A satellite antenna stands on a short mast above each side arm of our drone, and this part joins mast to arm. Take the origin on the arm's axis below the mast, X outward along the arm, Z up.

- Arm: 25 mm tube, with a 6 mm cable hole in its top at the origin. The part is slid on from the tip.
- Mast: tube 18 mm outside, 16 mm inside, its lower end at Z = 21 mm. A thin coax runs down it into the arm.
- Inboard, a foam weather seal round the arm ends at X = -45 mm and needs something to back it. Outboard, another fitting starts at X = 28 mm.

Allow for a 20 N sideways push at the antenna, 160 mm above the arm's axis. No further holes may be drilled in either tube. Rain and sun apply. Yearly need: 200.

Without new holes in the tubes, both joints are bonded. Sintered PA12 gives the crossed sleeve and post in one piece.

The sleeve runs from X = -45 to 27 mm, so its inner end backs the seal and its outer end clears the next fitting. It is 36 mm across, but cored out to a 1.5 mm skin between three rings that touch the arm. These total 28 mm of length. The push twists them with 3.2 N m, about 0.12 MPa of shear in the adhesive.

A 24 mm neck ends in a shoulder at Z = 21 mm, on which the mast stands. A 15.6 mm spigot reaches 25 mm into its bore. Sintering holds about ±0.3 mm, so this leaves 0.05 to 0.35 mm all round for adhesive. A 15.8 mm spigot would be too tight: it could come out at 16.1 mm, 0.1 mm too thick to enter the mast. At the shoulder the push gives 2.8 N m, about 8 MPa. A 6 mm hole carries the coax through to the arm.

The part in FreeCAD (millimetres):

```python
"""Mast socket."""

import FreeCAD as App
import Part
from FreeCAD import Vector

ARM_D = 25
SOCKET_PLAY = 0.3  # a tube or pin in a sintered socket
MAST_FOOT = 21
MAST_SLEEVE, MAST_SLEEVE_D = (-45, 27), 36
MAST_SPIGOT_D = 15.6  # sintered to about 0.3 either way, for the mast's 16 bore
COAX_HOLE = 6


def rod(a, b, d):
    """A round bar or hole from point to point."""
    way = Vector(*b) - Vector(*a)
    return Part.makeCylinder(d / 2, way.Length, Vector(*a), way)


def sleeve_bore(d, x0, x1):
    """The bore of a sintered sleeve along X, with a lead-in at each end."""
    r = (d + SOCKET_PLAY) / 2
    along = Vector(1, 0, 0)
    return [
        Part.makeCone(r + 0.6, r, 0.6, Vector(x0, 0, 0), along),
        rod((x0 + 0.6, 0, 0), (x1 - 0.6, 0, 0), 2 * r),
        Part.makeCone(r, r + 0.6, 0.6, Vector(x1 - 0.6, 0, 0), along),
    ]


sleeve = rod((MAST_SLEEVE[0], 0, 0), (MAST_SLEEVE[1], 0, 0), MAST_SLEEVE_D)
sleeve = sleeve.makeChamfer(2, [e for e in sleeve.Edges if isinstance(e.Curve, Part.Circle)])

spigot = MAST_SPIGOT_D / 2
foot = Part.makeCylinder(12, MAST_FOOT)
pin = Part.makeCylinder(spigot, 24, Vector(0, 0, MAST_FOOT))
tip = Part.makeCone(spigot, spigot - 1, 1, Vector(0, 0, MAST_FOOT + 24))
p = sleeve.multiFuse([foot, pin, tip]).removeSplitter()

p = p.cut(sleeve_bore(ARM_D, *MAST_SLEEVE))
for x0, x1 in ((MAST_SLEEVE[0] + 5, -9), (9, MAST_SLEEVE[1] - 5)):  # cored out
    p = p.cut(rod((x0, 0, 0), (x1, 0, 0), MAST_SLEEVE_D - 3))
p = p.cut(Part.makeCylinder(COAX_HOLE / 2, MAST_FOOT + 25))

result = p.removeSplitter()
Part.show(result)
```
